On the corner of a welded aluminium frame lies a plastic junction box, 120 × 190 and about 0.5 kg, which rests partly on the frame's side tube and needs support over the open space inside. With the inner corner between side tube and end plate as datum, the box covers 112 mm along the tube and 140 away from it, and its four screws stand at 17 and 87 along the tube, 12 and 108 away from it. The screws are M4 × 10 and pass through 4 mm of washer and box floor; the support must be level with the frame's top, bear the box at 2 g, and is needed 40 times a year.

Ten newtons is next to nothing, so the screws decide the thickness. An M4 × 10 has 6 mm left below the box's floor, and a 6 mm plate uses all of it as thread, with nothing standing out below.

The plate is 6061 like the frame, so that it can be welded in along two edges. The welds go underneath, because a bead on top would lift the box. It measures 100 × 120, which puts 12 to 13 mm of metal past the outer screws. The box may overhang it by 12 and 20 mm; its floor is stiff enough for that. The blank is laser-cut, and the four threads are cut once the frame is welded, so they sit true to the frame and not to the weld.

CAD program (FreeCAD, mm):

```python
"""Box shelf. The middle of its top face is the origin; x runs along the side tube, y away from it, and the frame's inner corner is at (-50, -60)."""

import FreeCAD as App
import Part
from FreeCAD import Vector

RAIL_Y = 155
FRAME_X = 382
TUBE_W = 50
END_T = 8
FRAME_Y, INNER_Y = RAIL_Y + TUBE_W / 2, RAIL_Y - TUBE_W / 2
TUBE_L = 2 * (FRAME_X - END_T)
SHELF_L, SHELF_W, SHELF_T = 100, 120, 6  # welded from below, so that the box lies flat
BOX_W = 120
BOX_L = 190
BOX_AT = (-FRAME_X + BOX_W / 2, -FRAME_Y + BOX_L / 2)
BOX_HOLES = [(x, y) for x in (-35, 35) for y in (-33, 63)]
SHELF_AT = (-TUBE_L / 2 + SHELF_L / 2, -INNER_Y + SHELF_W / 2)
SHELF_HOLES = [(BOX_AT[0] + x - SHELF_AT[0], BOX_AT[1] + y - SHELF_AT[1]) for x, y in BOX_HOLES]

shelf = Part.makeBox(SHELF_L, SHELF_W, SHELF_T, Vector(-SHELF_L / 2, -SHELF_W / 2, -SHELF_T))
for x, y in SHELF_HOLES:
    shelf = shelf.cut(Part.makeCylinder(4 / 2, SHELF_T + 2, Vector(x, y, -SHELF_T - 1)))  # tapped M4

result = shelf
Part.show(result)
```
